The driver frees the seat slide by swinging an upright handle 18° inboard. Please design the piece that carries this turn back to the lock; 12,000 a year.

Datum: the turning axis, x forward, y inboard. Three bearings with 10.4 mm bores stand at x 37.5, 125.5 and 294.5. The locking plate is fixed to your part at x 109.5, and a spring round it resists with 1.56 to 1.86 N·m. The plate's hole for a 4 mm pin crosses the axis there, leaning 38° inboard from upright. A soft grip, 17 mm across and 65 long, covers the handle's top.

The seat frame's front plate comes forward at z 26 to 30. Its edge runs from (331, -25) to (297, 39), and fingers need 20 mm between it and the grip. Nothing may hang more than 9 mm below the axis.

The hand should need 20 to 60 N. A 200 N pull must do no damage, and 100 N resting on top of the handle must not turn it. It lives in rain and mud.

A single 10 mm S355 rod, bent on a CNC bender, is shaft and handle in one.

It runs straight through the bearings to x = 308. There it turns 22° inboard for 50 mm, away from the frame's edge, and then up for 80 mm. That leaves about 27 mm behind the grip. Both bends have a 16 mm radius, so one tool makes them.

The handle leans outboard and ends almost over the axis, so a weight on top has a lever of only about 3 mm. The grip's middle is 53 mm out, which asks 29 to 35 N.

At 200 N the rod carries 10.6 N·m of twist. The grip is 56 mm ahead of the front bearing, so it also bends with 11.2 N·m there. Together that is about 150 MPa at the front bearing, well under yield.

A 4.05 mm cross-hole takes a spring pin for the locking plate, and an upset head, 11 mm across, keeps the grip on. The bent rod is painted black against rain and mud before the pin and the grip go on.

The model, in CadQuery:

```python
"""Lever."""

import cadquery as cq

WINDOWS = ((36, 87), (92, 127), (200, 234))
ROD_D = 10
ROD_HEAD = (11, 2)
LEVER_REAR, LEVER_R = 33, 16
CRANK_X, CRANK_BEND, CRANK_L = 308, 22, 50  # the rod turns inboard, away from the edge of the seat frame's front plate, to leave room for fingers behind the grip
HANDLE_L, HANDLE_BEND, HANDLE_LEAN = 80, 95, 12  # it leans outboard to end over the rod's axis, so that a weight on it doesn't free the lock, and is swung inboard
LATCH_X = sum(WINDOWS[1]) / 2
LATCH_PIN_D = 4
LATCH_PIN_TILT = 52
LATCH_PIN_HOLE = LATCH_PIN_D + 0.05  # 4 H12 once it is coated; the pin, 4.4 to 4.6 across when free, springs into it
PIN_WAY = cq.Location((0, 0, 0), (1, 0, 0), LATCH_PIN_TILT - 90)  # z runs along the latch pin, up and inboard
LEVER_KNEE = (
    cq.Location((CRANK_X, 0, 0), (1, 0, 0), HANDLE_LEAN)
    * cq.Location((0, 0, 0), (0, 0, 1), CRANK_BEND)
    * cq.Location((CRANK_L, 0, 0))
)
LEVER_END = LEVER_KNEE * cq.Location((0, 0, 0), (0, 1, 0), 90 - HANDLE_BEND) * cq.Location((0, 0, HANDLE_L))  # z runs up the handle

in_head = LEVER_END * cq.Location((0, 0, -ROD_HEAD[1] / 2))
path = cq.Wire.makePolygon(
    [
        cq.Vector(LEVER_REAR, 0, 0),
        cq.Vector(CRANK_X, 0, 0),
        cq.Vector(*LEVER_KNEE.toTuple()[0]),
        cq.Vector(*in_head.toTuple()[0]),
    ]
).fillet(LEVER_R)

# an upset head keeps the grip on
head = cq.Workplane(cq.Plane(LEVER_END)).circle(ROD_HEAD[0] / 2).extrude(-ROD_HEAD[1])
latch_pin_hole = (
    cq.Workplane(cq.Plane(cq.Location((LATCH_X, 0, 0)) * PIN_WAY))
    .circle(LATCH_PIN_HOLE / 2)
    .extrude(ROD_D, both=True)
)

lever = (
    cq.Workplane("YZ", origin=(LEVER_REAR, 0, 0))
    .circle(ROD_D / 2)
    .sweep(path)
    .union(head)
    .faces("<X or >Z")
    .edges()
    .chamfer(0.5)
    .cut(latch_pin_hole)
)

result = lever
```
